Power is switched at the back of a toy robot by a small sliding piece in the white shell. Take radii from the body's axis and heights from the floor, in mm.

- Track: 13.4 long, between the shell's inner flat at radius 29.4 and a closing plate at 28.0. The shell's outside is at 31.9 here. Its slot is 3.3 high and gives a knob 6.4 of length along the track, centred at height 52.9; it is cut askew, so at the inner flat one end lies 4.7 from the track's middle.
- Closing plate: 1.2 thick, with a window 8.6 wide from height 51.3 to 54.7.
- Switch: a lever 1.5 square, at height 52.9, reaching out to radius 27.8. It moves 2 along the track, with a detent of about 2 N.

The shell, with your piece loose in it, is lowered over the switch blind. The lever must be caught wherever the two happen to stand. No gap over 0.5 may open in the slot at either end. Children's fingers work it; 20,000 a year.

Blind assembly shapes this piece. On its inner face is a fork, open downward like a funnel. Slider and lever can stand up to 1.2 + 1.0 = 2.2 mm apart. The funnel's 6.4 mm mouth catches a 1.5 mm lever up to 2.45 mm off centre, then leads it into a throat with 0.3 mm of play. The fork is 2 mm deep and overlaps the lever by 1.65 mm.

The flange, 11 × 8 × 1 mm, runs in the track with 0.4 mm of play in thickness. It reaches 4.3 mm past the middle even at the far end of its run, so at most 0.4 mm of the slot is left open, at one end.

The knob is 4 × 3 mm and stands 1.5 mm proud of the shell, enough for a fingertip. Its outer edge has a 0.3 mm chamfer.

White ABS matches the shell. Injection moulding forms knob, flange and fork in one straight pull, since all of them point along the same line.

The part in FreeCAD (millimetres):

```python
"""Slider. Its knob points to -y; its fork, a funnel open downward, drops over the power switch's lever.

The origin is the middle of the flange's inner face, 28.15 from the body's axis and 52.9 above the floor; z is up.
"""

import math

import FreeCAD as App
import Part
from FreeCAD import Vector

DRAFT = 0.6
LEAD = 0.3  # chamfer of the knob's outer edge; also trims the fork's outline
PLAY = 0.15  # a side, between mouldings
SEAM_Z = 13
FOOT_R = 34.2
TAPER = 3.3
TRACK_R = 29.4
TRACK_PLAY = 0.25
BOARD_T = 1
BOARD_Z = 50
LEVER = 1.5
LEVER_Z = 1.9
SLIDER_FLANGE, SLIDER_KNOB, SLIDER_PROUD = (11, 8, 1), (4, 3), 1.5
FORK_L, FORK_T, FORK_TOP, FORK_THROAT, FORK_MOUTH = 2, 1.2, 1.4, 1, 6.4  # its mouth finds the lever from anywhere in the track
BOARD_TOP = BOARD_Z + BOARD_T
SLIDER_R, SLIDER_Z = TRACK_R - TRACK_PLAY - SLIDER_FLANGE[2], BOARD_TOP + LEVER_Z


def wall_r(z, out=0):
    return FOOT_R + out - (z - SEAM_Z) * math.tan(math.radians(TAPER))


def rounded_rectangle(length, height, radius, y):
    """Wire parallel to the XZ plane, centred on the y axis."""
    corners = []
    for i, (sx, sz) in enumerate([(1, 1), (-1, 1), (-1, -1), (1, -1)]):
        centre = Vector(sx * (length / 2 - radius), y, sz * (height / 2 - radius))
        angles = [math.radians(90 * i + a) for a in (0, 45, 90)]
        corners.append([centre + Vector(radius * math.cos(a), 0, radius * math.sin(a)) for a in angles])
    edges = []
    for i, points in enumerate(corners):
        edges.append(Part.Arc(*points).toShape())
        edges.append(Part.LineSegment(points[2], corners[(i + 1) % 4][0]).toShape())
    return Part.Wire(edges)


length, height, thickness = SLIDER_FLANGE
gap, mouth = LEVER / 2 + PLAY, FORK_MOUTH / 2

flange = Part.Face(rounded_rectangle(length, height, 1, 0)).extrude(Vector(0, -thickness, 0))

knob_l, knob_h = SLIDER_KNOB
reach = wall_r(SLIDER_Z, SLIDER_PROUD) - SLIDER_R
inset = (reach - thickness) * math.tan(math.radians(DRAFT))
knob = Part.makeLoft([
    rounded_rectangle(knob_l, knob_h, 0.6, -thickness),
    rounded_rectangle(knob_l - 2 * inset, knob_h - 2 * inset, 0.6 - inset, -reach),
], True, True)
knob = knob.makeChamfer(LEAD, [e for e in knob.Edges if abs(e.CenterOfMass.y + reach) < 0.001])

foot = -height / 2
outline = [
    (gap, FORK_TOP),
    (gap, -FORK_THROAT),
    (mouth, foot),
    (mouth + FORK_T - LEAD, foot),
    (mouth + FORK_T - LEAD, foot + 2 * LEAD),
    (gap + FORK_T, LEAD - FORK_THROAT),
    (gap + FORK_T, FORK_TOP),
]
profile = Part.makePolygon([Vector(x, 0, z) for x, z in outline + outline[:1]])
prong = Part.Face(profile).extrude(Vector(0, FORK_L, 0))

result = flange.multiFuse([knob, prong, prong.mirror(Vector(0, 0, 0), Vector(1, 0, 0))]).removeSplitter()
Part.show(result)
```
